The rear of a control pendant needs a removable panel. The pendant's frame is aluminium tube joined by four glued plastic corner blocks, and it leaves an opening of 230 x 250 mm. Lugs on the corner blocks lie 5 mm below the frame's rear edge. They are bored for 4.2 mm tapping screws, 216 mm apart across and 236 up, centred in the opening.

Operators swing the pendant by handles on its sides, with pulls up to 200 N. Glue alone should not have to keep the frame square, so this panel must help. Behind it are 24 V wiring and the backs of screen and buttons, which service staff reach from here. Sixty a year.

The panel is both a door and a brace. A flat sheet screwed at four corners is very stiff against racking, so it takes the handles' pull off the glued joints.

I use 3 mm aluminium, 5052-H32. It does not drum or buckle when pushed, and on lugs 5 mm deep it lies 2 mm below the frame's edge, so its own edges are protected.

The size is 229 x 249 mm, half a millimetre clear all round. A glued frame is never exactly square, and the panel must still drop in. The 4.5 mm holes give the screws a little play for the same reason; once tight, the screws hold by friction.

It is laser cut and painted, with no folds and no openings. Four screws come out and everything behind is in reach.

The part in CadQuery (millimetres):

```python
"""Pendant back. Its outer face is z = 0, and y = 0 is the frame's underside, 150 below the middle of the opening."""

import cadquery as cq

CLEARANCE = {3: 3.4, 4: 4.5, 5: 5.5, 6: 6.6, 8: 9, 10: 11, 16: 17.5}  # ISO 273, medium


def corners(x, y):
    return [(-x, -y), (x, -y), (x, y), (-x, y)]


PENDANT_W = 280
PENDANT_H = 300
PROFILE = 25
PANEL_T = 3
PANEL_SCREW = 7
PANEL_W, PANEL_H = PENDANT_W - 2 * PROFILE, PENDANT_H - 2 * PROFILE
PANEL_CORNERS = [(x, PENDANT_H / 2 + y) for x, y in corners(PANEL_W / 2 - PANEL_SCREW, PANEL_H / 2 - PANEL_SCREW)]

panel = (
    cq.Workplane("XY")
    .center(0, PENDANT_H / 2)
    .rect(PANEL_W - 1, PANEL_H - 1)
    .center(0, -PENDANT_H / 2)
    .pushPoints(PANEL_CORNERS)
    .circle(CLEARANCE[4] / 2)
    .extrude(-PANEL_T)
)

result = panel
```
